Your part closes the edge of a gear guard, so that fingers and loose cloth can't reach the teeth from the side. Take the large gear's axis as datum, x forward and z up, and measure depth from the mounting plate. The large gear is 115.5 mm over its teeth. The small one is 33 mm over its teeth, at x 17.2, z -69.1. Together they fill depths of 6 to 24 mm. The guard's flat cover starts at 25 mm and your part joins it there. A screw head, 13 mm across and 8 mm high, stands on the plate at x -59, z 31. Above the gear lies the housing's flat top, its underside at z 63, and a nut 11 mm across hangs from it down to z 59 at x 11. The part carries no load. 600 a year.

A strip is the least that encloses two round gears: 1 mm DC01, 24 mm wide and about 374 mm long, laser-cut, rolled and folded to shape. It follows the large gear at a mean radius of 59.75 mm and the small one at 18.5 mm, with two straight runs of 58 mm between. That leaves 1.5 mm to the tips of the teeth everywhere on the arcs.

The width comes from the teeth, which begin at a depth of 6 mm. The strip starts at a depth of 1 mm and ends on the cover at 25 mm, where it is welded. The screw head is in its way: the head's edge is 60.2 mm from the axis, just inside the strip's outer radius of 60.25 mm. A plain strip 16 mm wide would pass 1 mm clear of the head, but it would leave a 9 mm slot open along the plate, and a fingertip would reach the teeth. So the strip has a notch there, 10 mm wide up to a depth of 9 mm, and the head fills it to within 2 mm.

The notch makes the part handed. Half of the 600 are mirror images, for the machine's other side. One blank serves for both, rolled with one face inward or the other.

A closed ring would also run into the nut above the gear. The strip therefore stays open by 28° to each side of the top. Ends that stopped there would be 10 mm under the housing's top, and a fingertip would get in too. So each end is turned up to z 62, 1 mm under the housing's top; at 27 mm to each side of the axis, both pass 10 mm clear of the nut.

The opening's last side belongs to the flat cover. It ends at z 57, which leaves a slot of 6 to 9 mm over it, in front of the teeth. Its designer is asked to carry it up to z 62 between the strip's ends; until then a fingertip can still get in there. A second nut hangs at x 11, at a depth of 62 mm, so the guard is slid in 4 mm low and lifted once the cover is past that nut, before the strip reaches the gears.

The part in build123d (millimetres):

```python
"""Guard rim of the left side; the right one is its mirror image.

The large gear's axis is at x 94, z 961; y = 0 is the middle of the strip's width, and the mounting plate is at y = 13.
"""

import math
from build123d import *

RIGHT, LEFT = SIDES = (-1, 1)
CRANK = (94, 961)
MODULE = 1.5
WHEEL_TEETH = 75
PINION_TEETH = 20
PINION_BEARING = -76
RIM_T, RIM_W, RIM_GAP, RIM_OPEN = 1, 24, 1.5, 28  # round the teeth, open by this angle to each side of the top
RIM_TOP, RIM_BEND = 1023, 1.5  # the ends turn up to 1 under the housing's top
MOUNT_HEAD, NOTCH_W, NOTCH_H = (35, 992), 10, 8  # a screw's head on the plate, and the notch that clears it


def polar(length, angle, start=(0, 0)):
    return (start[0] + length * math.cos(math.radians(angle)), start[1] + length * math.sin(math.radians(angle)))


PINION = polar(MODULE * (WHEEL_TEETH + PINION_TEETH) / 2, PINION_BEARING, CRANK)


def walk(start, heading, moves, aside=0):
    """The stretches of a path of straights (a length) and bends (angle, radius), each as its points, and the last heading."""
    stretches = []
    for move in moves:
        if isinstance(move, tuple):
            angle, radius = move
            hand = math.copysign(90, angle)
            centre = polar(radius, heading + hand, start)
            marks = [(polar(radius, heading - hand + angle * k, centre), heading + angle * k) for k in (0, 0.5, 1)]
        else:
            marks = [(start, heading), (polar(move, heading, start), heading)]
        stretches.append([polar(aside, way + 90, point) for point, way in marks])
        start, heading = marks[-1]
    return stretches, heading


def edges_of(stretches):
    return [Edge.make_line(*points) if len(points) == 2 else Edge.make_three_point_arc(*points) for points in stretches]


def strip(thickness, start, heading, moves):
    """The section of a bent strip about its middle line."""
    one, other = (walk(start, heading, moves, k * thickness / 2)[0] for k in SIDES)
    return Face(Wire(edges_of([*one, [one[-1][-1], other[-1][-1]], *[points[::-1] for points in other[::-1]], [other[0][0], one[0][0]]])).fix_degenerate_edges(1e-4))


RIM_R = [MODULE * (teeth + 2) / 2 + RIM_GAP + RIM_T / 2 for teeth in (WHEEL_TEETH, PINION_TEETH)]
RIM_LEAN = math.degrees(math.acos((RIM_R[0] - RIM_R[1]) / math.dist(CRANK, PINION)))  # from the line of centres to where the rim leaves each gear
RIM_RUN, RIM_START = math.dist(CRANK, PINION) * math.sin(math.radians(RIM_LEAN)), 90 + RIM_OPEN
RIM_FOOT = polar(RIM_R[0] + RIM_BEND, RIM_START, CRANK)  # the centre of the bend where the first end turns up
RIM_END = RIM_TOP - RIM_FOOT[1], (RIM_OPEN - 90, RIM_BEND)
RIM_PATH = (RIM_FOOT[0] + RIM_BEND, RIM_TOP), 270, [
    *RIM_END,
    (360 + PINION_BEARING - RIM_LEAN - RIM_START, RIM_R[0]), RIM_RUN, (2 * RIM_LEAN, RIM_R[1]), RIM_RUN, (90 - RIM_OPEN - PINION_BEARING - RIM_LEAN, RIM_R[0]),
    *RIM_END[::-1],
]
HEAD_BEARING = math.degrees(math.atan2(MOUNT_HEAD[1] - CRANK[1], MOUNT_HEAD[0] - CRANK[0]))

with BuildPart() as rim:
    extrude(Plane.XZ * strip(RIM_T, *RIM_PATH), RIM_W / 2, both=True)
    with Locations(Pos(MOUNT_HEAD[0], RIM_W / 2, MOUNT_HEAD[1]) * Rot(0, -HEAD_BEARING, 0)):
        Box(20, 2 * NOTCH_H, NOTCH_W, mode=Mode.SUBTRACT)  # open toward the plate

result = rim.part
```
